- Closes the front of a sweeper's battery bay, ties two plastic water tanks together and carries the seat's front edge.
- Datum: the floor's top, at the wall's front face, on the centre line.
- Tanks: inner faces 360 mm to each side, with M8 threads 28 mm back, at 55 and 275 mm high. Their sizes stray by 0.5 % from their lower front corner.
- Floor: M6 threads 26 mm back, 110 mm to each side.
- Battery straps' feet start 30 mm back, 152 to 192 mm to each side.
- Seat plate: underside at 320 mm. Hinge screws, M6, at 310 mm high, 274.5 and 305.5 mm to each side.
- Charging socket, M30: 270 mm right, 115 mm high. Isolator, M5: 67 mm left at 238, 23 mm left at 282.
- Load: 1,100 N on the top edge.
- 200 a year, outdoors.

One folded sheet can do all three jobs. I use 3 mm S235, laser-cut, bent and powder coated. The face spans the full 720 mm, and a 50 mm flange at each end turns back along a tank. The flanges take the tank screws and stiffen the wall as a post under the seat.

The lower tank screw has a round 9 mm hole, which fixes the tank. The upper one has an upright slot with 1.4 mm of travel each way, 0.5 % of its 275 mm height, so a shrunken tank still fits.

At the bottom a foot turns back for the floor screws. It is only 280 mm wide and so stays clear of the strap feet. Small gaps at its ends let it bend without tearing the rest of the lower edge, which stands on the floor.

The hinge holes take pressed-in M6 nuts, since the seat is often tipped.

CAD program (build123d, mm):

```python
"""Front wall. The brief's datum lies at x = -590, y = 0, z = 445; x points back, y to the right and z up."""

from math import atan2, copysign, cos, degrees, hypot, radians, sin, tan
from build123d import *

DECK = 445
HOOD_IN = 360
SEAT_Z = 765
FRONT_WALL_X = -590
CLEAR = {3: 3.4, 4: 4.5, 5: 5.5, 6: 6.6, 8: 9, 10: 11}  # clearance holes, ISO 273
CLINCH, PANEL_PLAY = {4: 5.4, 5: 6.4, 6: 8.7}, 0.5  # holes for self-clinching nuts; play round a threaded switch or sensor
CUT = Mode.SUBTRACT
X, Y, Z = Vector(1, 0, 0), Vector(0, 1, 0), Vector(0, 0, 1)


def polar(r, degrees, centre=(0, 0)):
    return centre[0] + r * cos(radians(degrees)), centre[1] + r * sin(radians(degrees))


def grid(us, vs):
    return [(u, v) for u in us for v in vs]


def both(v, about=0):
    return about - v, about + v


def rect(u0, u1, v0, v1, r=0):
    return [(u0, v0, r), (u1, v0, r), (u1, v1, r), (u0, v1, r)]


def shifted(corners, by, closed=True):
    """Corners (u, v, radius) moved to the left of their line, each with the angle that the line turns there."""
    at, moved = [Vector(*c[:2]) for c in corners], []
    for k, p in enumerate(at):
        before = (p - at[k - 1] if closed or k else at[1] - p).normalized()
        after = (at[(k + 1) % len(at)] - p).normalized() if closed or k < len(at) - 1 else before
        turn = atan2(before.cross(after).Z, before.dot(after))
        q = p + Z.cross(before) * by - before * by * tan(turn / 2)
        r = corners[k][2] if len(corners[k]) > 2 else 0
        moved.append((q.X, q.Y, max(r - copysign(1, turn) * by, 0) if r else 0, turn))
    return moved


def outline(corners, grow=0):
    """A sketch through corners (u, v) or (u, v, radius), larger all round by grow."""
    if sum(c[3] for c in shifted(corners, 0)) < 0:
        corners = corners[::-1]
    corners = shifted(corners, -grow)
    at, bends, edges = [Vector(*c[:2]) for c in corners], [], []
    for k, (_, _, r, turn) in enumerate(corners):
        back, on = (at[k - 1] - at[k]).normalized(), (at[(k + 1) % len(at)] - at[k]).normalized()
        reach = r * tan(abs(turn) / 2)
        crown = at[k] + (back + on).normalized() * (r / cos(turn / 2) - r) if reach > 1e-6 else None
        bends.append((at[k] + back * reach, crown, at[k] + on * reach))
    for (start, crown, end), following in zip(bends, bends[1:] + bends[:1]):
        if crown is not None:
            edges.append(Edge.make_three_point_arc(start, crown, end))
        if (following[0] - end).length > 1e-6:
            edges.append(Edge.make_line(end, following[0]))
    return Face(Wire(edges))


def across(axis, at):
    """The sketch plane across an axis: x has (y, z), y has (x, z), z has (x, y); a plane is offset."""
    if isinstance(axis, Plane):
        return axis.offset(at), axis.z_dir
    return {"x": (Plane.YZ.offset(at), X), "y": (Plane.XZ.offset(-at), Y), "z": (Plane.XY.offset(at), Z)}[axis]


def push(axis, start, end, sketches, mode):
    plane, way = across(axis, min(start, end))
    extrude([plane * s for s in sketches], abs(end - start), dir=way, mode=mode)


def slab(axis, start, end, *outlines, mode=Mode.ADD):
    """Extrudes outlines along an axis."""
    push(axis, start, end, [outline(o) for o in outlines], mode)


def rod(axis, start, end, d, places=((0, 0),), mode=Mode.ADD):
    """Extrudes circles along an axis."""
    push(axis, start, end, [Pos(*p) * Face(Wire.make_circle(d / 2)) for p in places], mode)


def holes(axis, start, end, d, places=((0, 0),)):
    rod(axis, start, end, d, places, CUT)


def folded(axis, start, end, path, t, r=None):
    """Sheet of thickness t to the left of a path (to the right if t is negative), bent at the inner radius r."""
    corners = [(u, v, (path[k][2] if len(path[k]) > 2 else r or abs(t)) + abs(t) * (turn * t > 0) if turn else 0)
               for k, (u, v, _, turn) in enumerate(shifted([p[:2] for p in path], 0, False))]
    slab(axis, start, end, corners + [c[:3] for c in shifted(corners, t, False)][::-1])


def slot(a, b, d):
    """The outline of a slot or a link of width d, from centre a to centre b."""
    way = (Vector(*b) - Vector(*a)).normalized() * d / 2
    side = Z.cross(way)
    return [(p.X, p.Y, d / 2) for p in (Vector(*a) - way - side, Vector(*b) + way - side, Vector(*b) + way + side, Vector(*a) - way + side)]


FRONT_WALL_FEET = grid([-564], both(110))
HINGE_REACH = 19
HINGE_PITCH = 31
HINGE_LIFT = 6
TANK_CORNER, TANK_SCATTER = (-562, DECK), 0.005  # a tank stands on the floor, located by its lowest front screw; how far its sizes stray


def tank_slot(centre, corner=TANK_CORNER):
    """A tank's other screws stand in slots that point at its fixed corner, for its shrinkage and warmth"""
    travel = round(TANK_SCATTER * span(centre, corner), 1)
    return slot(toward(centre, corner, travel), toward(centre, corner, -travel), CLEAR[8])


TANK_FRONT = grid([TANK_CORNER[0]], (500, 720))


def toward(a, b, distance):
    return polar(distance, degrees(atan2(b[1] - a[1], b[0] - a[0])), a)


def span(a, b):
    return hypot(a[0] - b[0], a[1] - b[1])


SEAT_HINGE = (FRONT_WALL_X - HINGE_LIFT, SEAT_Z + 3 + HINGE_LIFT)
SEAT_HINGE_Y = both(290)
CHARGE_SOCKET, MAIN_SWITCH = (270, 560), (-45, 705)
SWITCH_SCREWS = [(MAIN_SWITCH[0] + u, MAIN_SWITCH[1] + u) for u in both(22)]

with BuildPart() as wall:
    folded("z", DECK + 12, SEAT_Z, [(-540, -HOOD_IN), (FRONT_WALL_X, -HOOD_IN), (FRONT_WALL_X, HOOD_IN), (-540, HOOD_IN)], -3)
    slab("x", FRONT_WALL_X, FRONT_WALL_X + 3, rect(8 - HOOD_IN, -144, DECK, DECK + 12), rect(144, HOOD_IN - 8, DECK, DECK + 12))
    folded("y", -140, 140, [(FRONT_WALL_X, DECK + 12), (FRONT_WALL_X, DECK), (-553, DECK)], 3)
    holes("y", -HOOD_IN, HOOD_IN, CLEAR[8], TANK_FRONT[:1])
    slab("y", -HOOD_IN, HOOD_IN, tank_slot(TANK_FRONT[1]), mode=CUT)
    holes("z", DECK, DECK + 3, CLEAR[6], FRONT_WALL_FEET)
    holes("x", FRONT_WALL_X, FRONT_WALL_X + 3, CLINCH[6], [(y + v, SEAT_HINGE[1] - HINGE_REACH) for y in SEAT_HINGE_Y for v in both(HINGE_PITCH / 2)])
    holes("x", FRONT_WALL_X, FRONT_WALL_X + 3, 30 + PANEL_PLAY, [CHARGE_SOCKET])
    holes("x", FRONT_WALL_X, FRONT_WALL_X + 3, CLEAR[5], SWITCH_SCREWS)

result = wall.part
```
